- Turns a robot joint's gear at 3,000 rpm, with a fixed-size Ø20 cable tube running through it.
- Datum: the link's seat, z = 0; gear toward +z.
- Bearings, bore 30: z = 7 to 14, locating the shaft both ways, and z = −36 to −29.
- Rotor: bore 32.5, z = −24 to −1, bonded.
- Shaft seal: lip on Ø30 near z = 19.
- Wave generator: bore 29 H6 with one flat, from z = 27.7 to 36. It must sit without play.
- Brake disc: z = −48 to −41, bore 29.5 with two flats; it must slide lengthwise.
- Encoder hub: bore 25 H6, 7 mm long, stopping at z = −52.5.
- Torque: 2.1 N m peak from the motor, 2 N m from the brake.
- 600 yearly.

Torque hardly matters: at the flats, where 2.4 mm of wall is left round the Ø23 bore, 2.1 N m gives about 1 MPa. What counts is that five fits run true and the seal's track doesn't wear. The shaft is turned from 42CrMo4, its flats are milled, and after hardening the journals, the tail and the press seats are ground.

The Ø23 bore leaves 1.5 mm round the cable tube. Outside, the diameters step down both ways from a Ø35.5 collar, so every piece slides on from its own end. The collar stops the rotor. A shoulder at z = 7 and a snap ring locate the front bearing.

The wave generator is pressed 0.025 mm tight over a single flat, which rules out play. Two flats at the tail drive the brake disc and let it slide. The encoder hub's seat is also 0.025 mm tight. Its wall is only 1 mm, but it carries just the hub with its encoder ring and a light bearing.

CAD program (CadQuery, mm):

```python
"""Motor shaft 25."""

import math
import cadquery as cq

FIT, PRESS, LEAD = 0.04, 0.01, 0.5  # play on a pilot's diameter; interference on a bearing's journal (k5); lead-in chamfer
TIGHT = 0.025
GEAR_FOOT = 8
REAR_WALL = 10
STACK_TOP = -1
WINDING = 4
FRONT_BEARING, RING_PLAY = 7, 0.05  # the height of the bearing that locates the shaft, and its play to each snap ring
SPIGOT_GAP = 0.8
HUB_GAP = 1
HUB_SEAT = 7
HUB_NOSE = 2.5
SPIGOT = 1.5

# Size 25. z = 0 is the face that the joint cartridge is screwed to, and +z is the output side.
length = 32  # of the gear
stack = 23
bearing = (6806, 30, 42, 7)  # number, bore, outside, width
shaft_ring = (29, 1.5, 2.3)  # flat snap ring, Seeger SW: groove, thickness, width
shaft_bore = 23
hub_bore = 25  # of the encoder hub; its seat lies under the brake disc's flats
brake = 15

journal = bearing[1]
shaft_end = journal - 1
tail = journal - 0.5
shaft_flat = journal / 2 - 1.1
lip = FRONT_BEARING + bearing[3]
gear_top = GEAR_FOOT + length
cam_top = gear_top - SPIGOT - SPIGOT_GAP
cam_foot = cam_top - length // 3
stack_foot = STACK_TOP - stack
floor = stack_foot - WINDING - 1
back = floor - REAR_WALL
shaft_tip = cam_top - 2
rear_bearing = floor - bearing[3]
brake_end = back - brake
hub_top = brake_end - HUB_GAP
hub_nose = hub_top + HUB_NOSE
tail_end = hub_nose - HUB_SEAT


def chamfered(outline):
    """The corners of an outline; a third number at a corner is its chamfer."""
    points = []
    for before, corner, after in zip(outline[-1:] + outline[:-1], outline, outline[1:] + outline[:1]):
        for other in (before, after) if len(corner) == 3 else ():
            part = corner[2] / math.dist(other[:2], corner[:2])
            points.append(tuple(c + (o - c) * part for c, o in zip(corner[:2], other[:2])))
        points += [corner] * (len(corner) == 2)
    return points


def motor_shaft_outline():
    """Corners (diameter, z) of the half section."""
    neck, seat, journal_d, tail_d = rear_bearing - 1, journal + 2.5, journal + PRESS, tail - FIT
    hub, cam = hub_bore + TIGHT, shaft_end + TIGHT
    return [(shaft_bore, tail_end), (hub, tail_end, 0.3), (hub, hub_nose), (tail_d, hub_nose, 0.2),
            (tail_d, neck), (journal_d, neck + LEAD), (journal_d, floor),
            (seat - FIT, floor, 0.3), (seat - FIT, STACK_TOP), (seat + 3, STACK_TOP, 0.3), (seat + 3, STACK_TOP + 2, 0.3),
            (seat, STACK_TOP + 2), (seat, FRONT_BEARING), (journal_d, FRONT_BEARING),
            (journal_d, cam_foot, 0.3), (cam, cam_foot), (cam, shaft_tip, 0.4), (shaft_bore, shaft_tip)]


shaft = (
    cq.Workplane("XZ")
    .polyline([(d / 2, z) for d, z in chamfered(motor_shaft_outline())])
    .close()
    .revolve(360, (0, 0, 0), (0, 1, 0))
)

# for the snap ring ahead of the front bearing's inner ring
groove = (
    cq.Workplane("XY", origin=(0, 0, lip - RING_PLAY))
    .circle((journal + 1) / 2)
    .circle(shaft_ring[0] / 2)
    .extrude(shaft_ring[1] + 2 * RING_PLAY)
)
shaft = shaft.cut(groove)

# the flat for the wave generator, and the pair on which the brake disc slides
cam_flat, brake_flat = (cam_foot + 0.5, shaft_tip), (hub_nose, back - 1)
for (z0, z1), angle in ((cam_flat, 0), (brake_flat, 0), (brake_flat, 180)):
    flat = (
        cq.Workplane("XY")
        .box(3, journal, z1 - z0, centered=(False, True, False))
        .translate((shaft_flat, 0, z0))
        .rotate((0, 0, 0), (0, 0, 1), angle)
    )
    shaft = shaft.cut(flat)

result = shaft
```
